- A plate turns on a servo-sized case and is held only by its centre screw. This part stops it from tilting.
- Datum: the turning axis at the case's flat top, z = 0, x to the rear.
- Case: nose at x = −9.5, rear at x = 23, 26 mm wide, front corners cut 6.5 mm at 45°. A pad 1 mm high and 14 mm wide runs from round the axis to x = 15.5.
- M2 pilot holes in the case at x = 20, y = ±10.
- A 16 mm horn turns with the plate, from z = 1.2 up.
- Underside of the plate: z = 4.0, with end play of 0.05 mm down and 0.1 mm up. Its four lugs, 7 mm wide with a groove 2 mm wide along the middle, reach at least 12.3 mm from the axis.
- Tilting moment: 0.66 N m when the arm is blocked. Travel ±135°, dry.
- 4,000 a year.

Tilt is best stopped as far out as the plate's lugs reach, so this is a ring of 12.4 mm radius round the horn. Its top stands at 3.95 mm, 0.05 mm under the plate. The arm's weight, under 5 N, can let the level plate down onto the ring, where it turns with light rubbing. From the top of its end play the plate touches after about 0.15 / 12.3 rad, or 0.70°.

At 0.66 N m the contact force is 0.66 / 0.0123 = 54 N. On one lug, 5 mm without its groove by about 3.4 mm of ring, that is 3.2 MPa on average and more at the outer edge, which suits moulded PA6-GF30 at this slow, occasional rubbing.

The 17.8 mm bore clears the horn by 0.9 mm all round. A 1.6 mm flange runs back to the two screws and is cut out round the case's pad. The load presses the ring onto the case, except over the nose: there a lug bears up to about 3 mm in front of the case's edge, and the two screws hold the ring down with 54 × 3 / 29 = 6 N between them. So the front needs no screw. A 4 mm skirt hooks over the nose with about 0.2 mm of play and keeps the ring in place.

The part in build123d (millimetres):

```python
"""Supporter. Ring under a joint plate that takes the tilt of a joint carried from one side.
The origin is on the turning axis, 12 mm below the case's flat top."""

import math
from build123d import *

DRAFT = 0.6
M2_CLEAR = 2.1
GRID = 10  # half the 20 x 20 screw square that all frame parts share
NOSE, REAR, HALF_W, NOSE_CUT = -9.5, 23, 13, 6.5
SEAT = 12
PAD_R = 7
PAD_REACH = 8.5
REAR_HOLES = [(2 * GRID, GRID), (2 * GRID, -GRID)]
HORN_FACE = 16
HORN_R = 8
FRAME_FACE = 13.6
SUPPORT_R, SUPPORT_SKIRT = 12.4, 8
CUT = Mode.SUBTRACT


def layer(sketch, z0, z1, draft=0, mode=Mode.ADD):
    """Extrudes a sketch from z0 to z1, narrowing toward z1 by the draft."""
    faces = [Pos(0, 0, z0) * f for f in sketch.faces()]
    extrude([f if f.normal_at().Z * (z1 - z0) > 0 else -f for f in faces], amount=abs(z1 - z0), taper=draft, mode=mode)


def rounds(points, d, z0, z1, draft=0, mode=Mode.ADD):
    """Round bosses or holes from z0 to z1."""
    with Locations(*[Pos(*tuple(p)[:2], (z0 + z1) / 2) * Rot(180 * (z1 < z0), 0, 0) for p in points]):
        if draft:
            Cone(d / 2, d / 2 - abs(z1 - z0) * math.tan(math.radians(draft)), abs(z1 - z0), mode=mode)
        else:
            Cylinder(d / 2, abs(z1 - z0), mode=mode)


def holes(points, d, z0, z1):
    rounds(points, d, z0, z1, mode=CUT)


def outline(points, radius=0):
    with BuildSketch() as s:
        turning = sum(a[0] * b[1] - a[1] * b[0] for a, b in zip(points, points[1:] + points[:1]))
        Polygon(*(points if turning > 0 else points[::-1]), align=None)
        if radius:
            fillet(s.vertices(), radius)
    return s.sketch


def rect(xs, ys, radius=0):
    return outline([(xs[0], ys[0]), (xs[1], ys[0]), (xs[1], ys[1]), (xs[0], ys[1])], radius)


def both_sides(half):
    """A list of corners above the x axis, closed by its mirror image."""
    return half + [(x, -y) for x, y in reversed(half)]


def servo_outline(inset=0):
    cut = NOSE_CUT - inset * (2 - math.sqrt(2))
    with BuildSketch() as s:
        add(outline(both_sides([(NOSE + inset, HALF_W - inset - cut), (NOSE + inset + cut, HALF_W - inset), (REAR - inset, HALF_W - inset)])))
        fillet(s.vertices().filter_by_position(Axis.X, NOSE, 0), 4 - inset)
        fillet(s.vertices().group_by(Axis.X)[-1], 2 - inset)
    return s.sketch


def servo_pad(play=0):
    with BuildSketch() as s:
        with Locations((PAD_REACH / 2, 0)):
            SlotCenterToCenter(PAD_REACH, 2 * (PAD_R + play))
    return s.sketch


top = HORN_FACE - 0.05
with BuildPart() as p:
    rounds([(0, 0)], 2 * SUPPORT_R, SUPPORT_SKIRT, top, DRAFT)
    layer(servo_outline(-0.15), SUPPORT_SKIRT, SEAT, DRAFT, CUT)
    layer(rect((-5.5, REAR), (-2 * HALF_W, 2 * HALF_W)), SUPPORT_SKIRT, SEAT, mode=CUT)
    layer(rect((1.5, REAR - 0.3), (-SUPPORT_R - 0.2, SUPPORT_R + 0.2), 2), SEAT, FRAME_FACE)
    layer(servo_pad(0.3), SEAT, FRAME_FACE, mode=CUT)
    rounds([(0, 0)], 2 * HORN_R + 1.8, SEAT, top, DRAFT, CUT)
    holes(REAR_HOLES, M2_CLEAR, SEAT, top)

result = p.part
```
